The raised support on our transfer cart needs its top plate. A crane sets a cradle foot 2.0 m square on it, up to 80 mm off centre in any direction, with a rubber mat in between. Under test one foot brings 60 t; reckon with twice the mean pressure, as feet are never flat.

From the support's centre:
- Five upright ribs, 12 mm thick, run underneath at y = -740, -370, 0, 370 and 740.
- An 8 mm rim is bent round under the plate's edge and welded to it.
- Four M24 bolts at (±930, ±930) hold the support to the deck well below the plate. They are tightened from above with a socket 55 mm across.

The cart is 2,600 mm wide. Two supports a cart, 24 plates a year.

With 80 mm of placing error, the foot needs 2,160 mm, so the plate is 2,200 mm square. Its corners have an 80 mm radius, which the rim can follow as a rolled bend.

Thickness comes from the gap between ribs. Twice the mean pressure is 2 × 589 kN / 4 m² = 0.29 N/mm². Over 370 mm between ribs, a 15 mm plate sees about 90 MPa. In the outer bay, 356 mm to the rim and with less restraint there, it is about 125 MPa. S355 leaves a good margin for a foot that bears on an edge.

Four 64 mm holes at ±930 let the socket through to the bolts with room to spare. They lie outside the last ribs.

The plate is laser-cut flat, with no threads and no machined faces.

The part in CadQuery (millimetres):

```python
"""Saddle plate."""

import cadquery as cq

SADDLE = 2200
SADDLE_R = 80
SADDLE_T = 15
FOOT_XY = 930
WRENCH_D = 64


def corners(x, y):
    return [(x, y), (-x, y), (-x, -y), (x, -y)]


SADDLE_FEET = corners(FOOT_XY, FOOT_XY)

plate = (
    cq.Workplane("XY")
    .box(SADDLE, SADDLE, SADDLE_T, centered=(True, True, False))
    .edges("|Z")
    .fillet(SADDLE_R)
    .faces(">Z")
    .workplane(origin=(0, 0, SADDLE_T))
    .pushPoints(SADDLE_FEET)  # for the socket wrench
    .hole(WRENCH_D)
)

result = plate
```
